- Holds an encoder's circuit board at the right height above a turning glass disc.
- Datum: the motor housing's rear face, heights toward the rear; angles seen from behind.
- Housing: a centring ring 64 mm inside, 2.5 mm high; M3 threads on a 49 mm circle at 35°, 145° and 270°, 5 mm deep.
- Board: 58 mm diameter, underside at 14 mm, within 0.1 mm. Its 2.4 mm holes lie on a 51 mm circle at 90°, 205° and 335°, for 2.2 mm tapping screws 6.5 mm long; it is 1.6 mm thick.
- Shaft 12 mm, up to height 3. From there a hub of 20 mm, with a 40 mm disc at 10.6 to 11.6.
- A key must reach the hub's set screw at height 6.2 from 180°.
- The cover leaves 68 mm diameter.
- Up to 95 °C, for years. 30,000 a year.

Height is what matters: the board's reader works across a small gap, so the posts must stay at 14 mm in constant heat. PPS with 40 % glass creeps and swells very little, and moulding makes floor, posts and wall together.

The 2 mm floor is 63.8 mm across and drops into the housing's ring. Its 14 mm hole clears the shaft by 1 mm. Three bosses, 3.6 mm high, take M3 × 8 screws, which reach 4.4 mm into the housing and stay well below the disc.

Three posts of 5 mm carry the board, 3 mm clear of the disc's edge, each tied to the wall by a rib. They are cored from below, so that thick plastic doesn't sink and pull the height off. The screw holes are 1.85 mm and 5.8 mm deep.

The wall, 2 mm at its foot and 15.2 mm high, surrounds disc and board. A notch at 180°, open down to 4 mm, lets the key through to the set screw.

The model, in FreeCAD:

```python
"""Encoder base."""

from math import cos, radians, sin, tan

import FreeCAD as App
import Part
from FreeCAD import Vector

RING_BORE = 64
MOULD_DRAFT = 0.5
BASE_T, BASE_HOLE_D, BASE_WALL_H = 2, 14, 15.2
BASE_PCD, BASE_ANGLES, BASE_BOSS_H = 49, (35, 145, 270), 3.6
POST_PCD, POST_ANGLES, POST_D, POST_H = 51, (90, 205, 335), 5, 14
BOARD_D = 58


def polar(r, angle):
    return r * cos(radians(angle)), r * sin(radians(angle))


def around(pcd, angles, z=0):
    return [Vector(*polar(pcd / 2, a), z) for a in angles]


def lean(height, draft):
    return height * tan(radians(draft))


def outline(points):
    """A closed polygon."""
    return Part.Face(Part.makePolygon(points + points[:1]))


def turned(points):
    """A solid turned about the z axis from half a section, as (radius, z)."""
    face = outline([Vector(r, 0, z) for r, z in points])
    return face.revolve(Vector(0, 0, 0), Vector(0, 0, 1), 360)


def prism(x, length, width, z, height, draft):
    """A bar along x whose side walls lean in by the draft from z; height is negative downward."""
    w = width / 2
    end = w - lean(abs(height), draft)
    face = outline([Vector(x, -w, z), Vector(x, w, z), Vector(x, end, z + height), Vector(x, -end, z + height)])
    return face.extrude(Vector(length, 0, 0))


def pin(d, depth, draft, base):
    """A tapered round from base; depth is negative downward."""
    height = abs(depth)
    return Part.makeCone(d / 2, d / 2 - lean(height, draft), height, base, Vector(0, 0, 1 if depth > 0 else -1))


inner, draft = BOARD_D / 2 + 0.1, lean(BASE_WALL_H, MOULD_DRAFT)
part = turned([(BASE_HOLE_D / 2 - lean(BASE_T, 1), 0), (RING_BORE / 2 - 0.1, 0), (RING_BORE / 2 - 0.1 - lean(BASE_T, 1), BASE_T), (inner + BASE_T, BASE_T), (inner + BASE_T - draft, BASE_WALL_H),
               (inner + draft, BASE_WALL_H), (inner, BASE_T), (BASE_HOLE_D / 2, BASE_T)])
# round between the floor and the inside of the wall
part = part.makeFillet(0.5, [e for e in part.Edges if isinstance(e.Curve, Part.Circle) and abs(e.Curve.Radius - inner) < 1e-4])

bosses = [pin(6.4, BASE_BOSS_H - BASE_T, 1, p) for p in around(BASE_PCD, BASE_ANGLES, BASE_T)]
boss_holes = [pin(3.5, -BASE_BOSS_H, 1, p) for p in around(BASE_PCD, BASE_ANGLES, BASE_BOSS_H)]
posts = [pin(POST_D, POST_H - BASE_T, MOULD_DRAFT, p) for p in around(POST_PCD, POST_ANGLES, BASE_T)]

# the ends of each rib are buried in its post and in the wall
rib_length = inner - POST_PCD / 2 - 0.6
rib_x = (POST_PCD / 2 + inner) / 2 + 1.3 - rib_length / 2
rib = prism(rib_x, rib_length, 1.3, BASE_T, POST_H - BASE_T - 3, MOULD_DRAFT)
ribs = [rib.rotated(Vector(0, 0, 0), Vector(0, 0, 1), a) for a in POST_ANGLES]

post_holes = [pin(1.85, -5.8, MOULD_DRAFT, p) for p in around(POST_PCD, POST_ANGLES, POST_H)]
post_holes += [pin(2.4, 6.7, 1, p) for p in around(POST_PCD, POST_ANGLES)]
# notch through which the key reaches the hub's set screw
notch = prism(-inner - 4, 6, 8, BASE_WALL_H, 2 * BASE_T - BASE_WALL_H, 5)

part = part.fuse(bosses + posts + ribs).removeSplitter()
result = part.cut(boss_holes + post_holes + [notch])
Part.show(result)
```
